Two wishbones and a damper guide each wheel of a sidewalk robot that weighs 95 kg laden; this part joins them to the side of a sheet-steel box. The datum is the box's lower outer edge above the axle, with x along the robot, y outward and z up. The wishbones pivot about x at y = 18, z = −77.1 and −7.1, on 8 mm shoulder screws with M6 ends. Their legs are 75 mm apart and leave 28 mm free outboard of the pivots. The damper's eye, 14 mm wide with an 8 mm bore, sits at y = 20, z = 75. The wall ends at z = 125 and has 6.6 mm holes at x = ±25, z = 11 and 114, and an upright slot for a 5 mm dowel at z = 37. A motor lead with a 14 mm plug passes at z = −55. At full bump the damper pushes inward and up with 1.8 kN, while the wishbones together pull outward about as hard. Expect wet paths and 160 pieces a year.

The damper presses the bracket against the wall and upward. I use that: a ledge reaches 8 mm under the box's floor and takes the upward force in bearing, which leaves the wishbones' outward pull to the M6 screws. The wishbones pull below the lower two and the damper pushes in above them, so these two carry nearly all of it, about 0.9 kN each. The dowel sets the place fore and aft, and its upright slot leaves the height to the ledge.

The piece is milled from 6061-T6, since 160 a year don't pay for a die. It is 73.8 mm wide, which leaves 0.6 mm to each wishbone leg. Two bars, 22 mm high, carry the pivots. Each shoulder sits 8 mm deep in its bore, so that the screw's thinner neck isn't bent.

The damper's lugs stand 14.4 mm apart and are 10.5 thick. One is bored to 8 mm for the shoulder, the other tapped M6. The plates behind are 10 mm thick, enough thread for the wall's screws, and a 20 mm hole passes the lead with its plug.

CAD program (OpenSCAD, mm):

```openscad
// Suspension bracket. Its ledge takes the box's floor, and a dowel locates it
// fore and aft; drawn at the left side, with x from the axle, y from the robot's
// middle and z from the ground, so that the box's lower outer edge lies at
// y = 120, z = 175.

$fn = 96;
eps = 0.01;

LEFT = 1;
RIGHT = -1;
SIDES = [LEFT, RIGHT];
ARM_L = 100;
DROOP = 8;
PIVOT_SPAN = 70;
OUTER_Y = 237;  // lower outer pivot
OUTER_Z = 84;
INNER_Y = OUTER_Y - ARM_L * cos(DROOP);
INNER_Z = OUTER_Z + ARM_L * sin(DROOP);
LEAD_IN = 0.5;  // chamfers on bores, and on what goes into a fork
BEVEL = 1;
PIN_D = 8;
PIVOT_SOCKET = 8;
TAP_DEPTH = 13;
BOX_Z = 175;
BOX_Y = 120;
PIVOT_W = 73.8;  // fits between the wishbones' legs
BRACKET_Z = [87, 299];
BRACKET_BACK = 112;
BRACKET_FRONT = 149;
BRACKET_T = 10;
BAR_H = 22;
BRACKET_SCREW_X = [-25, 25];  // close to the box's floor and rim
BRACKET_SCREW_Z = [186, 289];
BRACKET_CABLE_D = 20;
BRACKET_PIN_Z = 212;
BRACKET_PIN_D = 5;
CABLE_Z = 120;
DAMPER_TOP = [140, 250];
LUG_GAP = 14.4;
LUG_W = 35.4;
LUG_H = 18;

low = BRACKET_Z[0];
high = BRACKET_Z[1];
lugs = (LUG_W - LUG_GAP) / 2;

// A place whose Z looks out of the side at x.
module side_face(x, y, z) {
    translate([x, y, z]) rotate([0, sign(x) * 90, 0]) children();
}

// A hole that goes down from the origin.
module hole(r, depth) {
    translate([0, 0, -depth]) cylinder(h = depth + eps, r = r);
}

// Chamfers the mouth of a hole.
module lead_in(d, size = LEAD_IN) {
    translate([0, 0, -2 * size])
        cylinder(h = 2 * size + eps, r1 = d / 2 - size, r2 = d / 2 + size + eps);
}

module plate(y, z, h) {
    translate([-PIVOT_W / 2, y, z]) cube([PIVOT_W, BRACKET_T, h]);
}

// A pivot bar, with its front corners bevelled.
module bar(z) {
    w = PIVOT_W / 2;
    translate([0, 0, z]) linear_extrude(BAR_H) polygon([
        [-w, BOX_Y], [w, BOX_Y],
        [w, BRACKET_FRONT - BEVEL], [w - BEVEL, BRACKET_FRONT],
        [-w + BEVEL, BRACKET_FRONT], [-w, BRACKET_FRONT - BEVEL]
    ]);
}

// A hole from back to front.
module cross_hole(x, z, d) {
    translate([x, BRACKET_BACK - eps, z]) rotate([-90, 0, 0])
        cylinder(h = BRACKET_FRONT - BRACKET_BACK + 2 * eps, d = d);
}

difference() {
    union() {
        plate(BOX_Y, INNER_Z + PIVOT_SPAN, high - INNER_Z - PIVOT_SPAN);
        plate(BRACKET_BACK, low, BOX_Z - low);
        bar(low);
        bar(INNER_Z + PIVOT_SPAN - BAR_H / 2);
        for (s = SIDES)
            translate([s * (LUG_GAP + lugs) / 2, (BOX_Y + BRACKET_FRONT) / 2, DAMPER_TOP[1]])
                cube([lugs, BRACKET_FRONT - BOX_Y, LUG_H], center = true);
    }

    for (x = BRACKET_SCREW_X, z = BRACKET_SCREW_Z) cross_hole(x, z, 6);
    cross_hole(0, CABLE_Z, BRACKET_CABLE_D);
    cross_hole(0, BRACKET_PIN_Z, BRACKET_PIN_D);

    for (s = SIDES, k = [0, 1])
        side_face(s * PIVOT_W / 2, INNER_Y, INNER_Z + k * PIVOT_SPAN) {
            hole(3, PIVOT_SOCKET + TAP_DEPTH + 3);
            hole(PIN_D / 2, PIVOT_SOCKET);
            lead_in(PIN_D);
        }

    side_face(LUG_W / 2, DAMPER_TOP[0], DAMPER_TOP[1]) {
        hole(PIN_D / 2, LUG_W / 2);
        hole(3, LUG_W + eps);
        lead_in(PIN_D);
    }
}
```
